The filler cap of a 16 litre spray tank must not leak when the drone tilts and the liquid sloshes.

- The cap screws on by hand, M90 × 3, with about 2 N m.
- Inside the cap is a flat seat in a recess of 91 mm diameter.
- The tank's neck has a flat rim, from 76 to 86 mm in diameter.
- With the cap closed, 2 mm remain between seat and rim.
- An air valve in the middle of the cap, 18 mm across, must stay free.
- The seal stays in the cap when it is taken off, and is replaced without tools.
- It touches diluted farm chemicals. 300 are needed each year.

Hand torque is the limit. On an M90 thread, 2 N m gives only about 110 N, and the rim's contact is some 1,150 mm², so the seal gets 0.1 MPa. Solid rubber would hardly give at that. Closed-cell EPDM foam does, and it doesn't soak up liquid.

The ring is 3 mm thick and is squeezed by a third to fill the 2 mm gap, which takes up unevenness in the rim.

The outside is 91.08 mm, which is the recess's own size as near as foam can be cut. The cap's thread keeps it in: it lies below the recess, and its crests narrow the way out to about 87 mm. The soft ring is pressed in past them by hand, and pulls out the same way. The inside is 77 mm, which covers nearly all of the flat rim without reaching into the neck, and leaves the air valve free.

It is cut by laser from sheet. For 300 a year no die is needed.

The model, in CadQuery:

```python
"""Cap gasket. Closed-cell EPDM foam: a hand's 2 N m squeezes it by a third."""

import cadquery as cq

CAP_THREAD = 90
GASKET_T = 3

outside = CAP_THREAD + 1.08
inside = 77
length = GASKET_T

result = cq.Workplane("XY").circle(outside / 2).circle(inside / 2).extrude(length)
```
